Four upright shafts guide a lifting plate through 50 mm, and each slides in one of these fixed supports. Heights are from the milled steel seat on which it stands.

- Seat: three 6.6 mm holes on a 40 mm circle, reached from below; 54 mm wide.
- Bush: 25.4 mm outside, 47.6 mm long, pressed in from above, with its flange's underside at 195.8 mm.
- Shaft: 19.05 mm. A 26 mm washer with a rubber ring is fixed to its lower end and travels inside.
- Upper stop: the rubber ring must be met at 142.2 mm.
- Side force at the bush: 383 N from the peak torque; allow 1 kN, as tilting loads add to it.
- 800 a year.

Apart from the three threads in the foot, every surface is round and on one axis, so this is a lathe job in 6061-T6 bar. It is turned at both ends.

The outside is 52 mm. From the top, a 25.4 mm bore takes the bush. Below it a 5 mm land with a 20 mm hole lets the shaft through but not the washer, and its underside at 142.2 mm is the upper stop. So the post is also the end of the stroke, with no extra part. From there down the bore is 28 mm, 1 mm clear round the washer.

The foot's wall is then 12 mm, just enough for three M6 threads with 3 mm of metal on either side. Bending is slight: 1 kN at 196 mm is 196 N m on 12,600 mm³, or 16 MPa.

The model, in build123d:

```python
"""Guide post."""

from math import cos, radians, sin
from build123d import *

PLATE_T = 9.53
PITCH = {3: 0.5, 4: 0.7, 5: 0.8, 6: 1, 8: 1.25, 10: 1.5, 12: 1.75}  # ISO 261 coarse
LEAD_IN = 0.5
BASE_Z = 40
SEAT_Z = BASE_Z - 1.5
FLANGE_Z = 250
LIFT_PLATE_Z = FLANGE_Z - PLATE_T
POST_D, POST_BORE, POST_CIRCLE, RING_T = 52, 25.4, 40, 3
GUIDE_BUSH_L = 47.6
GUIDE_FLANGE_T = 3.2
POST_ROOM, LAND_BORE, LAND_T = 28, 20, 5  # the land under the bush is the upper stop
POST_TOP = LIFT_PLATE_Z - RING_T - GUIDE_FLANGE_T
LAND_Z = POST_TOP - GUIDE_BUSH_L - 1 - LAND_T
HIGH = (Align.CENTER, Align.CENTER, Align.MAX)
FLIP = Rot(180, 0, 0)


def polar(r, angle):
    return r * cos(radians(angle)), r * sin(radians(angle))


def circle_of(d, count, start=0):
    return [polar(d / 2, start + 360 * k / count) for k in range(count)]


def half_section(*points):
    """A turned piece's half section through (diameter, z) or (diameter, z, chamfer)."""
    with BuildSketch(Plane.XZ) as section:
        Polygon(*[(p[0] / 2, p[1]) for p in points], align=None)
        for p in points:
            if len(p) > 2:
                chamfer(section.vertices().sort_by_distance((p[0] / 2, p[1], 0))[0], p[2])
    return section.sketch


def hole(d, depth):
    """A hole from each current place down its z."""
    Cylinder(d / 2, depth, align=HIGH, mode=Mode.SUBTRACT)


def tapped(d, depth):
    """A blind thread, with its core hole three pitches deeper."""
    hole(d, depth)
    hole(d - PITCH[d], depth + 3 * PITCH[d])


top, land = POST_TOP - SEAT_Z, LAND_Z - SEAT_Z
with BuildPart() as post:
    revolve(half_section((POST_ROOM, 0), (POST_D, 0, LEAD_IN), (POST_D, top, LEAD_IN), (POST_BORE, top, LEAD_IN), (POST_BORE, land + LAND_T), (LAND_BORE, land + LAND_T), (LAND_BORE, land), (POST_ROOM, land)), Axis.Z)
    with Locations(*[Pos(x, y, 0) * FLIP for x, y in circle_of(POST_CIRCLE, 3, 90)]):
        tapped(6, 16)

result = post.part
```
